A field rover's trunk needs a cross wall between its open battery bay and its closed electronics bay. It stands on the floor between two side walls 224 mm apart, and carries the front of a shelf whose underside is 136 mm above the floor. In the wall's mid-plane, the side walls have 4.5 mm holes 41, 81 and 126 mm above the floor; floor and shelf have them 60 mm either side of the centreline. Twelve cables of 3 to 6 mm cross it, sealed against dripping water and grit. Measured from centreline and floor, they cross at x = ±88 at heights 56, 81 and 106; at x = −14, 14 and 44 at height 103; and at x = −30, 0 and 30 at height 56. Loads are light. Three are needed a year.

The wall must close the bay, tie four neighbours together and pass twelve cables without leaks.

I rout it from 8 mm ASA sheet, 224 × 136 mm, which needs no tool at three a year. Eight millimetres lets the neighbours' screws bite straight into the edges. A 3.1 mm pilot leaves 2.4 mm of plastic on each side, so no corner brackets are needed. There are ten pilots, 14 mm deep: three in each side, two below, two above.

Each cable gets its own 12.2 mm hole for an M12 gland, which seals 3 to 6.5 mm. One size of gland then serves all twelve. The holes at x = ±88 end 17.9 mm from the wall's edge, so the middle side pilot stops 3.9 mm short of the hole beside it.

The glands are fitted on the bench, before the wall goes in. Its seams with floor, side walls and shelf are closed with neutral silicone, since screwed butt joints alone let water by.

The model, in OpenSCAD:

```openscad
// Middle bulkhead, lying flat: x runs across from the centreline, y is the height above the ground. The floor's top is at y = 194; names ending in _Z are such heights.

$fn = 96;

PLATE = 8;  // thickness of the white ASA sheet
PILOT = 3.1;  // for 3.9 screws that cut their own thread
EDGE_DEEP = 14;
HULL_HALF = 120;
INNER_HALF = HULL_HALF - PLATE;
BELLY_Z = 186;
FLOOR_Z = BELLY_Z + PLATE;
SILL_Z = 330;
BULKHEAD_SCREW_Z = [235, 275, 320];
BULKHEAD_SCREW_X = [-60, 60];
BUSH_HOLE = 12.2;
CHANNEL_X = 88;  // the outer cables, from the centreline
BAY_GLANDS = [  // in the middle bulkhead, at x, y
    [-CHANNEL_X, 300],  // left front
    [-CHANNEL_X, 275],  // left middle
    [-CHANNEL_X, 250],  // lamp
    [CHANNEL_X, 300],   // right front
    [CHANNEL_X, 275],   // right middle
    [CHANNEL_X, 250],   // stop
    [-14, 297],         // minus
    [14, 297],          // plus
    [44, 297],          // radio
    [-30, 250],         // pan
    [0, 250],           // tilt
    [30, 250],          // camera
];
MID = PLATE / 2;
eps = 0.01;

// runs up from z = 0, the face that it opens
module pilot() {
    translate([0, 0, -eps])
        cylinder(d = PILOT, h = EDGE_DEEP + eps);
}

module bulkhead_pilots() {
    for (side = [-1, 1], z = BULKHEAD_SCREW_Z)
        translate([side * INNER_HALF, z, MID])
            rotate([0, -side * 90, 0])
                pilot();
    for (x = BULKHEAD_SCREW_X)
        translate([x, FLOOR_Z, MID])
            rotate([-90, 0, 0])
                pilot();
}

module sill_pilots() {
    for (x = BULKHEAD_SCREW_X)
        translate([x, SILL_Z, MID])
            rotate([90, 0, 0])
                pilot();
}

module bulkhead(top) {
    difference() {
        translate([-INNER_HALF, FLOOR_Z, 0])
            cube([2 * INNER_HALF, top - FLOOR_Z, PLATE]);
        bulkhead_pilots();
    }
}

difference() {
    bulkhead(SILL_Z);
    for (at = BAY_GLANDS)
        translate([at[0], at[1], -eps])
            cylinder(d = BUSH_HOLE, h = PLATE + 2 * eps);
    sill_pilots();
}
```
